Two identical jaws, one turned over, grip a sprue 3 to 5 mm thick with about 14 N each, 16 mm from their pivot. Zero is the pivot axis, x runs toward the tips and y away from the centre line, with the jaws open. Both turn on one Ø4 m6 pin between cheeks 6.2 mm apart, and each closes by 12°. At x −9.6, y 2.6 mm each jaw carries a roller Ø4 × 2.4 mm on a Ø2 m6 × 6 mm pin, which a wedge pushes outward from the centre line to close the jaw. A Ø4.5 mm spring at x 5.7 mm spreads the pair with 10 to 14 N and needs 15.4 mm of length when they are open. The gripper's head is Ø19 mm around the pivot. Production takes 600 a year.

Both jaws share the pin, so each has a lug 2.95 mm thick, just under half the 6 mm jaw. Turned over, the two lugs lap inside the 6.2 mm gap. The lug's bore is Ø4.05 mm.

The tail is forked by a 2.6 mm slot for the roller, which leaves 1.7 mm each side for its pin. Ahead of the pivot a Ø4.8 mm pocket, with its floor 7.7 mm from the centre line, seats half the spring. Beside the pocket only 0.6 mm of wall remains, and 0.8 mm behind it. Bending there is estimated at 20 MPa, low for 6061-T6.

The gripping face is cut at 12°, so the two faces are parallel when shut. Open, they stand 2 × 16 × sin 12° = 6.7 mm apart at the grip point, enough for a 5 mm sprue. Ten V notches at 1.5 mm pitch bite into it. The jaw reaches 27 mm and tapers to 4.5 mm thick at the tip.

It is milled from bar in three set-ups and hard anodised against wear.

CAD program (CadQuery, mm):

```python
"""Gripper jaw. Drawn open. Both jaws are this piece, one turned over, so that their lugs lap on the pivot."""

from math import cos, radians, sin, tan
import cadquery as cq

JAW_T, JAW_TIP_T, JAW_LENGTH, JAW_TIP_W, JAW_BACK, JAW_SWING, JAW_ROOT = 6, 4.4, 27, 2.2, 8.5, 12, 10.5
TEETH, TOOTH_PITCH, TOOTH_DEPTH, FIRST_TOOTH = 10, 1.5, 0.55, 11.6
JAW_INSIDE, JAW_LUG_R, JAW_LUG_T, JAW_BORE, JAW_RADIUS = 3.5, 3.2, 2.95, 4.05, 1.6
ROLLER_AT = (-9.6, 2.6)
ROLLER_D = 4
ROLLER_PIN = 2
FORK_R, FORK_W, FORK_FLOOR = 1.8, 2.6, 5
JAW_SPRING_X, JAW_POCKET_D, JAW_POCKET_FLOOR = 5.7, 4.8, 7.7


def turn(point, degrees):
    """A point of the plane, turned about the origin."""
    c, s = cos(radians(degrees)), sin(radians(degrees))
    return point[0] * c - point[1] * s, point[0] * s + point[1] * c


JAW_TIP, JAW_HEEL = turn((JAW_LENGTH, 0), JAW_SWING), turn((JAW_ROOT, 0), JAW_SWING)
JAW_TAIL = ROLLER_AT[0] - FORK_R
TOOTH_ROOTS = [(x, x * tan(radians(JAW_SWING)) + TOOTH_DEPTH) for x in (FIRST_TOOTH + k * TOOTH_PITCH for k in range(TEETH))]
FORK_END = ROLLER_AT[0] + ROLLER_D + 0.5


def jaw_plate(lug, bottom, thickness):
    """The open jaw seen along its pivot, with or without the lug that reaches round the pivot, as a plate."""
    boss = (ROLLER_AT[0] + FORK_R * cos(radians(45)), ROLLER_AT[1] - FORK_R * sin(radians(45)))
    ramp = (boss[0] + JAW_INSIDE - boss[1], JAW_INSIDE)
    knee = (JAW_HEEL[0] - JAW_INSIDE + JAW_HEEL[1], JAW_INSIDE)
    outline = (
        cq.Workplane("XY", origin=(0, 0, bottom))
        .moveTo(JAW_TAIL, ROLLER_AT[1])
        .threePointArc((ROLLER_AT[0], ROLLER_AT[1] - FORK_R), boss)
        .lineTo(*ramp)
    )
    if lug:
        outline = (
            outline.lineTo(-JAW_LUG_R, JAW_INSIDE)
            .lineTo(-JAW_LUG_R, 0)
            .threePointArc((0, -JAW_LUG_R), (JAW_LUG_R, 0))
            .lineTo(JAW_LUG_R, JAW_INSIDE)
        )
    return (
        outline.lineTo(*knee)
        .lineTo(*JAW_HEEL)
        .lineTo(*JAW_TIP)
        .lineTo(*turn((JAW_LENGTH, JAW_TIP_W), JAW_SWING))
        .lineTo(JAW_ROOT, JAW_BACK)
        .lineTo(JAW_TAIL, JAW_BACK)
        .close()
        .extrude(thickness)
        .edges("|Z")
        .filter(lambda e: abs(e.Center().y - JAW_INSIDE) < 1e-6 or (e.Center().x < 0 and e.Center().y > JAW_BACK - 1e-6))
        .fillet(JAW_RADIUS)
    )


jaw = jaw_plate(False, -JAW_T / 2, JAW_T).union(jaw_plate(True, -JAW_T / 2, JAW_LUG_T))

tip_taper = (
    cq.Workplane("XZ")
    .polyline([(JAW_ROOT, JAW_T / 2), (JAW_LENGTH, JAW_TIP_T / 2), (JAW_LENGTH, JAW_T / 2)])
    .close()
    .extrude(-JAW_BACK - 1)
)
jaw = jaw.cut(tip_taper).cut(tip_taper.mirror("XY"))

for x, y in TOOTH_ROOTS:
    jaw = jaw.cut(
        cq.Workplane("XY").polyline([(x, y), (x - 1, y - 1), (x + 1, y - 1)]).close().extrude(JAW_T / 2, both=True)
    )

fork = cq.Workplane("XZ").center(JAW_TAIL, 0).slot2D(2 * (FORK_END - JAW_TAIL), FORK_W).extrude(-FORK_FLOOR)
spring_pocket = cq.Workplane("XZ").center(JAW_SPRING_X, 0).circle(JAW_POCKET_D / 2).extrude(-JAW_POCKET_FLOOR)
bore = cq.Workplane("XY").circle(JAW_BORE / 2).extrude(JAW_T, both=True)
pin_hole = cq.Workplane("XY").center(*ROLLER_AT).circle(ROLLER_PIN / 2).extrude(JAW_T, both=True)

result = jaw.cut(fork).cut(spring_pocket).cut(bore).cut(pin_hole)
```
